Stop a roller's axle from sliding out or turning, with something that comes off with one hex key in a sewer.

The axle is 19.95 mm and stands 8 mm out of an aluminium side plate; a head holds its other end. A slot is milled across one side of it, 5 mm wide, from 0.5 mm below the plate's face. The slot's floor is 6.9 mm from the axle's centre. On that side the plate has two M6 threads through its 10 mm thickness, 16 mm from the axle's centre line and 25 mm to each side. The plate's edge is an arc of 48 mm radius round the axle, and the pipe's wall passes 2 mm outside it.

Along the axle expect 200 N at most. We use 12 a year.

A flat strip does both jobs. Its straight edge lies in the axle's slot: the slot's sides stop the axle from sliding, and its floor stops it from turning.

I make it 18 mm wide and centre it on the screws, so the edge comes to 7 mm from the axle's centre. That is 3 mm into the axle and 0.1 mm off the slot's floor. At 4 mm thick it has 0.5 mm of play on each side in the 5 mm slot.

The ends are round, 68 mm over all. The farthest point is 39 mm from the axle's centre, well inside the 48 mm edge, so it can't touch the wall.

Stainless 304 stands the wet and is cut by laser. Two 6.6 mm holes take M6 x 12 screws, which leaves 8 mm of thread in the plate.

The model, in build123d:

```python
"""Keeper."""

from build123d import *

CLEAR = {5: 5.5, 6: 6.6, 8: 9, 10: 11, 12: 13.5, 16: 17.5}  # ISO 273 medium
KEEPER_SCREWS = [(16, -25), (16, 25)]
KEEPER_W = 18
KEEPER_T = 4
UP = (Align.CENTER, Align.CENTER, Align.MIN)


def level(points, z):
    return [(x, y, z) for x, y in points]


def drill(points, way, d, depth):
    """Plain holes that enter at the points and run the given way."""
    with Locations(*[Plane(p, z_dir=way) for p in points]):
        Cylinder(d / 2, depth, align=UP, mode=Mode.SUBTRACT)


with BuildPart() as keeper:
    with BuildSketch():
        with Locations((KEEPER_SCREWS[0][0], 0)):
            SlotCenterToCenter(2 * KEEPER_SCREWS[1][1], KEEPER_W, rotation=90)
    extrude(amount=KEEPER_T)
    drill(level(KEEPER_SCREWS, 0), (0, 0, 1), CLEAR[6], KEEPER_T)

result = keeper.part
```
